A screw-driven table must be stopped before it runs into the turning coupling at the motor end. Design the stop; we need 2,000 a year.

Take the motor plate's inner face and the bed's top as datums. The coupling reaches 29 mm out from the plate. It is 16.5 mm in diameter, and its axis is 17.5 mm above the bed. Two screw heads stand 1.5 mm proud of the table's face and would hit it first; keep them 1 mm clear. The table's lower edge is 1 mm above the bed and rounded to 2 mm, with a flat upright face above that.

The bed has a T-slot, 6.2 mm wide, running toward the plate 10 mm to one side of the coupling's axis. It takes M5 slot nuts. In a stall the table pushes with 400 N, and the stop must not creep under repeated hits.

The table's face has to halt 29 + 1.5 + 1 = 31.5 mm from the motor plate. A plain bar of that length, butted on the plate, carries the push straight into it. A block held only by its screw would rely on friction and could creep along the slot.

It is sawn from 10 × 5 mm flat bar in 6063-T6, drilled once and deburred. The table's flat face begins 3 mm above the bed, so a 5 mm bar meets it over 2 mm of height: 400 / (2 × 10) = 20 MPa. At the hole the section is (10 − 5.5) × 5 = 22.5 mm², or 18 MPa. The push lies 1.5 mm above the bar's mid-height, which adds 400 × 1.5 / (4.5 × 5² / 6) = 32 MPa of bending, 50 MPa in all.

The 5.5 mm hole, 14 mm from the plate, takes an M5 button screw into a slot nut. Its 2.75 mm head ends 7.75 mm above the bed, under the coupling's lowest point at 9.25 mm.

The model, in build123d:

```python
"""End stop. Lies on z = 0 and butts on the motor plate at x = 0; the screw only holds it down."""

from build123d import *

SPAN = 308
CARRIAGE_X = 164
EDGE_BREAK = 0.3
PLATE_HOLE_D = 5.5
CARRIAGE_W = 60
CARRIAGE_SLOT = dict(mouth=8.2, lip=2.2, room=16.5, depth=9, web=2.6, bevel=0, side_bevel=0)
POCKET_DEPTH = CARRIAGE_SLOT["depth"]
SLEEVE_L = 5
SLEEVE_SEAT_DEPTH = POCKET_DEPTH + 1  # milled below the extruded floor
NUT_SCREW = (3, 20)  # length
NUT_X = CARRIAGE_X + CARRIAGE_W / 2 - SLEEVE_SEAT_DEPTH + SLEEVE_L
FLANGE_T = 3.5
COUPLING_L = 25
COUPLING_GAP = 4
COUPLING_X = SPAN - COUPLING_GAP - COUPLING_L
STOP_W = 10
STOP_H = 5
STOP_SCREW_INSET = 14
STOP_MARGIN = 1  # left between the nut screws' heads and the coupling
TRAVEL = (CARRIAGE_W / 2 - CARRIAGE_X, COUPLING_X - STOP_MARGIN - (NUT_X + FLANGE_T + NUT_SCREW[0]))
STOP_L = SPAN - (CARRIAGE_X + CARRIAGE_W / 2 + TRAVEL[1])

with BuildPart() as stop:
    Box(STOP_L, STOP_W, STOP_H, align=(Align.MAX, Align.CENTER, Align.MIN))
    with Locations((-STOP_SCREW_INSET, 0, STOP_H)):
        CounterSinkHole(PLATE_HOLE_D / 2, PLATE_HOLE_D / 2 + EDGE_BREAK, counter_sink_angle=90)

result = stop.part
```
